Each drive wheel of a mobile robot hangs in a sprung carrier. This upright part holds the wheel's reducer and ties it to the strip that slides on the guides. Heights are from the wheel's axis.

- The reducer comes from inboard: pilot 64 mm across and 6 high, eight M6 threads on an 84 mm circle, the upper two 22.5° either side of the upright.
- The strip, 58 wide and 6.35 thick, meets the outboard face edge-on. Its underside is 64 up between 100 and 170 mm either side, and climbs to 108 up within 56 mm of the middle.
- The tyre's middle plane is 29 mm outside that face, and the turning wheel starts 4 mm from it.
- Nothing higher than 120.
- Worst load: 1,070 N up at the tyre and 640 N sideways at the floor, 100 below the axis.
- Left and right wheels: 600 a year.

Sideways load at the floor bends this part across its thickness, so thickness matters most. I laser cut it from 7.94 mm S235, which welds well to the strip.

At the two upper screws, 39 mm over the axis, the countersinks leave about 158 mm of its width. There 640 N × 139 mm plus 1,070 N × 33 mm makes 124 N m, or about 75 MPa on 1,660 mm³.

The pilot hole is 64.3 mm, and the 6 mm pilot ends inside the plate. The eight screws are countersunk, because the wheel turns only 4 mm away.

The outline follows the strip and stands about 9 mm above it at the ends, where both stop flush, and 4 mm over the crown, which leaves a ledge for fillet welds. Below, it narrows around the reducer. An 80 × 26 slot lies under the crown. The shape is symmetrical about the axis, so one piece serves both sides.

The part in FreeCAD (millimetres):

```python
"""Carrier web, drawn flat: y is the height over the floor, with the wheel's axis at y = 100.

The reducer seats on z = 0, the inboard face.
"""

import math
import FreeCAD as App
import Part
from FreeCAD import Vector

PLATE = 9.53
PLATE_8 = 7.94
PLATE_6 = 6.35
BUFFER_T = 6  # rubber sheet
BASE_Z = 25
BASE_TOP = BASE_Z + PLATE
DATUM_DEPTH = 1
DATUM_Z = BASE_TOP - DATUM_DEPTH
WHEEL_D = 200
AXLE_Z = WHEEL_D / 2
TRAVEL = 10  # suspension, each way
BUSH_FLANGE_T = 8
WHEEL_BUSH_L = 118
FOOT_H = 10
ARCH_L = 340
ARCH_Z = 208
ARCH_KNEE = 100
ARCH_CROWN = 56
SPOT_DEPTH = 0.8
SEAT_TOP = DATUM_Z + FOOT_H + BUFFER_T + TRAVEL + WHEEL_BUSH_L - BUSH_FLANGE_T
MOTOR_TILT = 22.5
REDUCER_PILOT = 64
REDUCER_PCD = 84
DOWN = Vector(0, 0, -1)
CLEAR = {3: 3.4, 4: 4.5, 5: 5.5, 6: 6.6, 8: 9}
SINK = 2.24  # ISO 10642 head over thread


def sunk(size, spots, depth, along=DOWN):
    """Cutters for countersunk through holes, with their mouths at the spots."""
    r, head = CLEAR[size] / 2, round(SINK * size, 2) / 2
    cutters = []
    for at in spots:
        drill = Part.makeCylinder(r, depth + 1, at - along * 0.5, along)
        cutters.append(drill.fuse(Part.makeCone(head, r, head - r, at, along)))
    return cutters


def polar(r, angle, z=0):
    return Vector(r * math.cos(math.radians(angle)), r * math.sin(math.radians(angle)), z)


def circle(pcd, count, z=0, start=0):
    return [polar(pcd / 2, start + 360 * k / count, z) for k in range(count)]


def outline(corners):
    """A face through (u, v, radius)."""
    points = [Vector(u, v, 0) for u, v, _ in corners]
    arcs = []
    for i, (_, _, radius) in enumerate(corners):
        p = points[i]
        back = (points[i - 1] - p).normalize()
        ahead = (points[(i + 1) % len(points)] - p).normalize()
        half_angle = back.getAngle(ahead) / 2
        run = radius / math.tan(half_angle)
        middle = (back + ahead).normalize() * (radius / math.sin(half_angle) - radius)
        arcs.append((p + back * run, p + middle, p + ahead * run))
    edges = []
    for i, (start, middle, end) in enumerate(arcs):
        edges.append(Part.makeLine(arcs[i - 1][2], start))
        edges.append(Part.Arc(start, middle, end).toShape())
    return Part.Face(Part.Wire(edges))


def slot(length, width, centre):
    """A face with round ends, along x."""
    r, x = width / 2, (length - width) / 2
    return Part.Face(Part.Wire([
        Part.makeLine(centre + Vector(-x, -r, 0), centre + Vector(x, -r, 0)),
        Part.Arc(centre + Vector(x, -r, 0), centre + Vector(x + r, 0, 0), centre + Vector(x, r, 0)).toShape(),
        Part.makeLine(centre + Vector(x, r, 0), centre + Vector(-x, r, 0)),
        Part.Arc(centre + Vector(-x, r, 0), centre + Vector(-x - r, 0, 0), centre + Vector(-x, -r, 0)).toShape(),
    ]))


SEAT_Z = SEAT_TOP + SPOT_DEPTH - PLATE_6
WEB_HOLES = sunk(6, [Vector(0, AXLE_Z, PLATE_8) + at for at in circle(REDUCER_PCD, 8, start=MOTOR_TILT)], PLATE_8)

top, belly = ARCH_Z + PLATE_6 + 4, AXLE_Z - REDUCER_PCD / 2 - 13
half = [(45, belly, 30), (ARCH_KNEE - 10, SEAT_Z - 22, 30), (ARCH_L / 2, SEAT_Z - 12, 5), (ARCH_L / 2, SEAT_TOP + 10, 5), (ARCH_KNEE + 10, SEAT_TOP + 10, 10), (ARCH_CROWN + 12, top, 15)]
web = outline([*half, *[(-x, z, r) for x, z, r in half[::-1]]]).extrude(Vector(0, 0, PLATE_8))
web = web.cut(Part.makeCylinder(REDUCER_PILOT / 2 + 0.15, PLATE_8 + 2, Vector(0, AXLE_Z, -1)))
web = web.cut(slot(80, 26, Vector(0, ARCH_Z - 30, -1)).extrude(Vector(0, 0, PLATE_8 + 2)))
for hole in WEB_HOLES:
    web = web.cut(hole)

result = web.removeSplitter()
Part.show(result)
```
